A robot gripper's frame has two parallel beams, each 45 mm wide. Four of these parts lie across them, tie them together and carry a cable duct in front. Measure from the middle between the beams, at their top faces.

- The beams' centres are 50 mm to the front and rear, with an M6 thread in each.
- The duct hangs 151 mm to the front, its top level with the beams. Its M6 screw comes from inside the duct, upward.
- On two of the four, a bracket hangs in the middle from two M5 screws, 5 mm to the front and rear. An air cylinder pushes it along the beams with 295 N, 21 mm below the top faces.
- Neighbours leave 40 mm along the beams. Air tubes loop from 80 mm to the rear.
- The frame rides on the arm; 240 a year.

Light loads and many screws make this a drilled bar. I saw it from 6061-T6 flat, 15.875 × 28.575 mm and 237 mm long. It ends 72 mm to the rear, within the beam's edge, and 165 mm to the front, over the duct.

The cylinder's push bends it sideways between the beams: 295 × 100 / 4 over 1,150 mm³ at the M5 holes is 6 MPa. So the screws set the section. The width leaves 4.6 mm of metal on each side of a 6.6 mm hole. The height lets the duct's M6 thread be 16 mm deep and still end blind, 8 mm under the top.

All four bars get the bracket's two 5.5 mm holes, though only two use them. One drilling job then serves all, and nobody can fit the wrong bar.

CAD program (build123d, mm):

```python
"""Cross bar. y runs to the rear from the middle between the beams; z = 0 is the bar's top, 28.575 over the beams' top faces."""

import math
from collections import namedtuple
from build123d import *

def corners(width, height, centre=(0, 0)):
    return tuple((centre[0] + i * width / 2, centre[1] + j * height / 2) for i, j in ((1, 1), (-1, 1), (-1, -1), (1, -1)))


PITCH = {3: 0.5, 4: 0.7, 5: 0.8, 6: 1, 8: 1.25, 10: 1.5, 12: 1.75, 16: 2, 20: 2.5, 24: 3}
CLEARANCE = {3: 3.4, 4: 4.5, 5: 5.5, 6: 6.6, 8: 9, 10: 11, 12: 13.5, 16: 17.5, 20: 22, 24: 25}
BEAM_SIDE = 50
BAR = (15.875, 28.575)  # cross bars: width, height
BAR_FRONT = -165
BAR_REAR = 72
DUCT_Y = -151
BRACKET_BOLTS = ((0, -5), (0, 5))


def outline(points):
    """A polygon; a third number rounds that corner."""
    with BuildSketch() as sketch:
        with BuildLine():
            Polyline(*[p[:2] for p in points], close=True)
        make_face()
        for x, y, radius in (p for p in points if len(p) == 3):
            fillet(sketch.vertices().sort_by_distance((x, y, 0))[0], radius)
    face = sketch.sketch.face()
    return face if face.normal_at().Z > 0 else -face


def rectangle(width, height, radius=0, centre=(0, 0)):
    return outline([(*p, radius) if radius else p for p in corners(width, height, centre)])


def pad(sketch, plane, start, end, mode=Mode.ADD, taper=0):
    """Extrudes a sketch between two heights over a plane."""
    extrude(plane.offset(start) * sketch, amount=abs(end - start), dir=plane.z_dir * math.copysign(1, end - start), taper=taper, mode=mode)


def flipped(plane):
    return Plane(plane.origin, x_dir=plane.x_dir, z_dir=-plane.z_dir)


Drilling = namedtuple("Drilling", "at along d depth kind pitch")


def holes(plane, points, d, depth, kind="plain", pitch=None):
    return [Drilling(plane.from_local_coords((*p, 0)), -plane.z_dir, d, depth, kind, pitch or (PITCH[d] if kind == "tap" else 0)) for p in points]


def pilot_drill(hole):
    """Diameter and depth of the drill that goes first."""
    if hole.kind == "tap":
        return round(hole.d - hole.pitch + 0.01, 1), hole.depth + 3 * hole.pitch
    return (round(hole.d - (0.2 if hole.d < 13 else 0.5), 1), hole.depth) if hole.kind == "ream" else (hole.d, hole.depth)


def drill(drillings):
    tools = []
    for hole in drillings:
        core, deep = pilot_drill(hole)
        point = 0 if hole.kind == "flat" else core / 2 / math.tan(math.radians(59))
        steps = [(core / 2, hole.depth), (core / 2, deep)] if hole.kind == "tap" else [(core / 2, deep)] * (hole.kind == "ream")
        section = outline([(0, 0), (hole.d / 2, 0), (hole.d / 2, hole.depth), *steps, (0, deep + point)])
        tools.append(Plane(hole.at, z_dir=hole.along) * Solid.revolve(Plane.XZ * section, 360, Axis.Z))
    add(tools, mode=Mode.SUBTRACT)


TOP, BEAM_YS = Plane.XY, (-BEAM_SIDE, BEAM_SIDE)


def underside(height):
    return flipped(Plane.XY.offset(-height))


ACROSS_BEAMS = tuple((0, y) for y in BEAM_YS)
CROSS_BAR_HOLES = [*holes(TOP, ACROSS_BEAMS, CLEARANCE[6], BAR[1] + 1), *holes(underside(BAR[1]), [(0, -DUCT_Y)], 6, 16, "tap"), *holes(TOP, BRACKET_BOLTS, CLEARANCE[5], BAR[1] + 1)]
rear = BAR_REAR
drillings = CROSS_BAR_HOLES

with BuildPart() as bar:
    pad(rectangle(BAR[0], rear - BAR_FRONT, 0, (0, (rear + BAR_FRONT) / 2)), TOP, -BAR[1], 0)
    drill(drillings)

result = bar.part
```
